Four of these hang a drone's instrument rails below its hub, so we need 20 a year. The hub plate is 2 mm thick and flat underneath. The rail's axis runs level, 15 mm below that face. The rail is 10 mm in diameter and sits in a bought rubber grommet, which needs a 14 mm round seat 5 mm wide. The grommet's lips reach 0.9 mm beyond the seat all round.

The payload is 1.5 kg. In a landing at three times its weight, count on two hangers taking everything: 22 N each, downward. A knock can put the same 22 N along the rail. Screws can only be reached from above the plate. Repairs will take the piece off and put it back.

The force is small, but the piece is only 5 mm thick, because the grommet says so, and it must hold threads from above. Nylon would need 3.5 mm inserts, with 0.75 mm of wall beside them. Aluminium 6061-T6 takes M2.5 threads directly, with 1.25 mm of metal to each face.

It is a plain profile, milled from plate: a 20 mm ring around the 14 mm seat, with a 16 mm neck up to the hub. The 3 mm ring covers the grommet's lips. Radii of 5 mm join ring and neck and let a stout cutter pass.

Two holes, 10 mm apart and 6 mm deep, stop about 2.7 mm short of the seat. A 22 N knock along the rail, 15 mm below the plate, pries over a half thickness of 2.5 mm: 132 N, or 66 N a screw, which M2.5 carries easily.

CAD program (build123d, mm):

```python
"""Rail hanger. The origin is on the rail's axis, which runs along z; y points up, and the hub plate's underside is at y = 15."""

from build123d import *

SHEET = 2                                   # the plates
ARM_Z, HUB_GAP = 230, 24
HUB_HALF = HUB_GAP / 2
HUB_UNDER = ARM_Z - HUB_HALF - SHEET
RAIL_Z = 201
HANGER_D = 20
HANGER_BORE = 14
HANGER_T = 5
HANGER_NECK = 16
HANGER_PITCH = 10
HANGER_TAP = 6
HANGER_H = HUB_UNDER - RAIL_Z
ALONG_Y = Rot(-90, 0, 0)
CUT = Mode.SUBTRACT

with BuildPart() as part:
    with BuildSketch() as sketch:
        Circle(HANGER_D / 2)
        Rectangle(HANGER_NECK, HANGER_H, align=(Align.CENTER, Align.MIN))
        fillet([v for v in sketch.vertices() if 1 < v.Y < HANGER_H - 1], 5)
        Circle(HANGER_BORE / 2, mode=CUT)
    extrude(amount=HANGER_T / 2, both=True)
    with Locations(*[Pos(s * HANGER_PITCH / 2, HANGER_H, 0) * ALONG_Y for s in (-1, 1)]):
        Hole(1.25, HANGER_TAP)

result = part.part
```
